A small spray pump is held at one end by its pipe joint. Its other end needs a support on the sloping underside of the plastic tank.

Datum: the tank's face is z 0, with the pump's axis parallel to x at y 0, z 70.

1. Tank: two rubber-sleeved M4 nuts at y −56 and −74. Their 11 mm flanges stand 1 mm proud and must be squeezed to seal.
2. Pump: 56 mm across here, about 0.5 kg. Its lug has a 4.6 mm hole at y −38, and the lug's near face is at z 67.
3. The pump must come off by one screw while the support stays on the tank.
4. Vibration, leaked pesticide and daily washing.
5. Annual quantity: 100,000.

The support has to bridge 67 mm from the tank to the lug without touching the pump. I mould it in PP-GF30, which resists spray and is stiff enough for half a kilogram.

It is a channel 24 mm wide, open away from the tank, with a 3 mm floor and two side walls. A column under the lug takes one 4.2 mm tapping screw, which is all that holds the pump's end. The column is cored from below so that it doesn't sink. The top edge slopes under the pump and clears it by 1.3 mm.

The two tank screws sit in the open pocket beside the column, where a key reaches them. Under each hole a recess 0.8 mm deep takes the nut's 1 mm flange, so tightening squeezes the rubber by 0.2 mm and then seats the plastic on the tank. The side walls draft toward the opening.

On the tank the column points 30° below level. Without drains, pesticide and wash water that creep under the foot would collect in the core's blind end, about 7 ml, and could run out over the hand that takes out the pump's screw. So the column's top edge has two notches, one each side of the screw at x ±6.3, each 3 mm wide, 5 mm deep and cut from the face toward y 0 back to y −36, where they open the core's lowest corners. The pump's lug lies over them, but they stay open toward y 0, which is downhill. The upper half of the mould forms them without a slide.

The part in CadQuery (millimetres):

```python
"""Pump saddle."""

from math import radians, tan
import cadquery as cq

SUMP_FACE = 15
PUMP_AXIS = 85
SADDLE_SCREWS = (-56, -74)
PUMP_LUG = 38


def rect(w, h, r=0):
    sketch = cq.Sketch().rect(w, h)
    return sketch.vertices().fillet(r).reset() if r else sketch


def pad(w, h, z0, z1, draft, at=(0, 0), r=0):
    """A rectangle drawn from z0 to z1; it has its size at z0 and narrows by the draft."""
    inset = abs(z1 - z0) * tan(radians(draft))
    start = rect(w, h, r)
    end = rect(w - 2 * inset, h - 2 * inset, r - inset if r else 0)
    return (
        cq.Workplane("XY", origin=(at[0], at[1], z0))
        .placeSketch(start, end.moved(cq.Location(cq.Vector(0, 0, z1 - z0))))
        .loft(ruled=True)
    )


SADDLE_H = PUMP_AXIS - SUMP_FACE - 3

saddle = (
    cq.Workplane("YZ")
    .polyline([(-82, 0), (-82, 8), (-PUMP_LUG - 8, SADDLE_H), (-PUMP_LUG + 8, SADDLE_H), (-24, 48), (-4, 40), (0, 0)])
    .close()
    .extrude(13, both=True)
    .intersect(pad(24, 200, 0, SADDLE_H + 1, 0.7))
)
for y0, y1 in ((-100, -PUMP_LUG - 7), (-PUMP_LUG + 7, 20)):
    saddle = saddle.cut(pad(16.5, y1 - y0, 3, SADDLE_H + 1, -0.7, at=(0, (y0 + y1) / 2)))

rib = pad(8.9, 20, SADDLE_H, SADDLE_H - 10.5, 1, at=(0, -PUMP_LUG))
core = pad(18, 9, -1, SADDLE_H - 3, 0.7, at=(0, -PUMP_LUG), r=1.5)
saddle = saddle.cut(core.cut(rib))

# Notches under the pump's lug drain the core at its lowest corners
for x in (-6.3, 6.3):
    saddle = saddle.cut(pad(3, 6, SADDLE_H + 1, SADDLE_H - 5, 0.7, at=(x, 5 - PUMP_LUG)))

lug_hole = cq.Solid.makeCone(
    3.4 / 2,
    3.4 / 2 - 12 * tan(radians(0.6)),
    12,
    cq.Vector(0, -PUMP_LUG, SADDLE_H + 1),
    cq.Vector(0, 0, -1),
)
saddle = saddle.cut(cq.Workplane(obj=lug_hole))

screws = cq.Workplane("XY", origin=(0, 0, -1)).pushPoints([(0, y) for y in SADDLE_SCREWS])
saddle = saddle.cut(screws.circle(12 / 2).extrude(1.8))
screws = cq.Workplane("XY", origin=(0, 0, -1)).pushPoints([(0, y) for y in SADDLE_SCREWS])
saddle = saddle.cut(screws.circle(4.5 / 2).extrude(5))

result = saddle
```
